A small cam in a circuit breaker must return to rest after each trip. This spring returns it. Datum: the cam's axis; X back, Y up, seen with X to the right; mm.

1. The cam's hub is 7.7 in diameter. Free space along it is 3.2.
2. The cam offers a peg, 2 in diameter, at (−5.3, 4.2).
3. The case offers an edge, parallel to the axis, at (−6.4, −2.9), rounded to a radius of 0.6.
4. In a trip the cam turns 24° clockwise.
5. Torque: at least 4 N mm at rest and no more than 8.5 N mm at full turn, or the trip may stall.
6. 450,000 a year, with no adjustment at assembly.

With only 3.2 mm along the hub, a torsion spring round it fits best. Nearly three turns (2.94) of 0.5 mm music wire at 0.6 mm pitch take up 2.3 mm.

The mean diameter is 8.8 mm. With the legs counted in, the rate is 7.4 N mm per radian. Wound 35° at fitting, it gives 4.5 N mm at rest, and 7.6 N mm after another 24°. The wire then bends at 32 × 7.6 / (π × 0.5³) = 620 MPa, which music wire takes easily.

The trip winds the coil tighter, so its 8.3 mm bore shrinks to about 8.1 mm and still clears the hub. Both legs are straight: one of 5.8 mm lies behind the peg and one of 6.5 mm across the case's edge. Neither needs a hook, so the spring slides on along the hub.

The model, in CadQuery:

```python
"""Cam spring, drawn as fitted, at rest and already wound 35°.

Wind it to its free shape instead: 2.84 turns of 9.1 mean diameter.
Z is the cam's axis. The coil starts on +X here; turn the model anticlockwise
by COIL_FROM (175°) about Z to bring it to the datum's X and Y.
"""

from math import acos, degrees
import cadquery as cq

PEG_AT = cq.Vector(-5.3, 4.2)
PEG_D = 2
COIL_R = 4.4
COIL_WIRE = 0.5
COIL_PITCH = 0.6
COIL_TURNS = 3
PEG_LEG = 5.8
WALL_LEG = 6.5
COIL_TO = 154
COIL_FROM = degrees(cq.Vector(1, 0).getAngle(PEG_AT) + acos((COIL_R + (COIL_WIRE + PEG_D) / 2) / PEG_AT.Length))
COIL_SWEEP = 360 * COIL_TURNS + COIL_TO - COIL_FROM


def cam_spring_path():
    """From the tip of the leg on the cam's peg, round the hub, to the tip of the leg on the case."""
    coil = cq.Wire.makeHelix(COIL_PITCH, COIL_PITCH * COIL_SWEEP / 360, COIL_R).Edges()[0]
    start, end = coil.positionAt(0), coil.positionAt(1)
    peg_leg = cq.Edge.makeLine(start - coil.tangentAt(0) * PEG_LEG, start)
    wall_leg = cq.Edge.makeLine(end, end + coil.tangentAt(1) * WALL_LEG)
    return cq.Wire.assembleEdges([peg_leg, coil, wall_leg])


path = cam_spring_path()
result = (
    cq.Workplane(cq.Plane(origin=path.positionAt(0), normal=path.tangentAt(0)))
    .circle(COIL_WIRE / 2)
    .sweep(path, transition="transformed")
)
```
